A 6207 ball bearing (35x72x17) at the rear of a robot's forearm slides in a 72 mm pocket, 21 mm deep, as its shaft grows and shrinks with heat, and something must keep its outer ring from leaving the pocket. The pocket opens on a flat aluminium wall 28 mm thick; from that face, a gear hub 44 mm across comes out through the middle, and the gear itself, 116 mm across, turns 10 mm away and shifts by less than 1 mm. The pinion beside it ends only 6 mm from the wall, and its teeth come within 54 mm of the gear's axis. The place is inside an oil bath, the axial force is only the ring's friction in its pocket, and 300 a year are wanted.

With next to no force to hold, the space in front of the gear decides. A flat ring of 3 mm steel with M5 cap screws stands 8 mm off the wall in all, which leaves 2 mm to the gear.

The hole is 64 mm. It covers the 72 mm outer ring by 4 mm all round, stays well off the inner ring, and lets the 44 mm hub turn with 10 mm to spare. The ring lies on the wall and not on the bearing, so the 4 mm of free travel in the pocket remain.

Four 5.5 mm holes lie on a 94 mm circle, outside the pocket's edge, and the rim ends at 108, just past the screw heads. The heads stand higher than the pinion's 6 mm, but they end 51 mm from the axis, nearly 3 mm short of its teeth. S235 sheet is laser-cut, tumbled so that no burr ends up in the oil, and zinc plated.

CAD program (CadQuery, mm):

```python
"""Bearing retainer."""

import math
import cadquery as cq


def at_angle(radius, angle):
    return radius * math.cos(math.radians(angle)), radius * math.sin(math.radians(angle))


def bolt_circle(d, count, start=0):
    return tuple(at_angle(d / 2, start + 360 * k / count) for k in range(count))


CLEAR = {3: 3.4, 4: 4.5, 5: 5.5, 6: 6.6, 8: 9, 10: 11, 12: 13.5, 16: 17.5, 20: 22}


class Ring:
    def __init__(self, bore, d, width):
        self.bore = bore
        self.d = d
        self.width = width


RETAINER, RETAINER_HOLES = Ring(64, 108, 3), bolt_circle(94, 4, 2)

result = (
    cq.Workplane("XY")
    .circle(RETAINER.d / 2)
    .circle(RETAINER.bore / 2)
    .pushPoints(RETAINER_HOLES)
    .circle(CLEAR[5] / 2)
    .extrude(RETAINER.width)
)
```
